- Backs up a small coil spring that pushes a pawl into a reel's ratchet. Each pawl has a place for a block on either side, and one part must fit both.
- Datum: the pawl's pivot, on a flat aluminium pad. The pawl's ear points outward, 11.5 mm long and 4 mm wide, with its mid-height 1.55 mm above the pad.
- The spring presses on the ear's side 9 mm from the pivot. It is 2.3 mm across, 8 mm free and 3.3 mm solid, and should be 6.5 mm long at rest.
- The ear swings 10° toward the spring, and its corner then comes 3.8 mm from the centre line. Force up to 4 N.
- The pad reaches 22 mm to each side, with free room to 30 mm, and takes M2.5 threads 4.8 mm deep.
- The spool turns 5 mm above the pad.
- Salt water, grease. 1,600 a year.

The force is tiny, so size comes from the spring and the screws. The block is 17.5 × 7 × 4 mm, milled from 6061-T6, tumbled and clear anodised. Its 4 mm height leaves 1 mm under the spool.

It starts 4.5 mm from the pawl's centre line, 0.7 mm clear of the ear at full swing. A 2.5 mm hole, 4 mm deep, in its end guides the spring and gives it 6.5 mm at rest. The hole's axis is 1.7 mm above the pad, close to the ear's mid-height. That leaves only 0.45 mm of metal below the hole, but the pad backs it.

Two M2.5 countersunk screws keep the block from turning. The first stands 7.7 mm from the end, so that its countersink stays 0.9 mm behind the spring hole. The block is symmetric about its length, so the same piece serves on both sides.

The part in CadQuery (millimetres):

```python
"""Spring block, drawn upside down: z = 0 is the countersunk face under the spool, and z = 4 lies on the pad.

x = 0 is the end toward the pawl's ear, 4.5 mm from the pawl's centre line; y = 0 is the spring's axis, 9 mm out from the pivot.
"""

import cadquery as cq

BLOCK_L = 17.5
BLOCK_W = 7
BLOCK_T = 4
BLOCK_HOLES, BLOCK_POCKET_D, BLOCK_POCKET_L, BLOCK_POCKET_Z = (7.7, 14), 2.5, 4, 2.3
CLEAR = {2.5: 2.9, 3: 3.4}
HEAD = 2.24

block = (
    cq.Workplane("XY")
    .box(BLOCK_L, BLOCK_W, BLOCK_T, centered=(False, True, False))
    .edges("|Z")
    .fillet(0.8)
    .faces("<Z")
    .workplane(origin=(0, 0, 0))
    .pushPoints([(x, 0) for x in BLOCK_HOLES])
    .cskHole(CLEAR[2.5], 2.5 * HEAD, 90)
    .faces("<X")
    .workplane(origin=(0, 0, BLOCK_POCKET_Z))
    .hole(BLOCK_POCKET_D, BLOCK_POCKET_L)
)

result = block
```
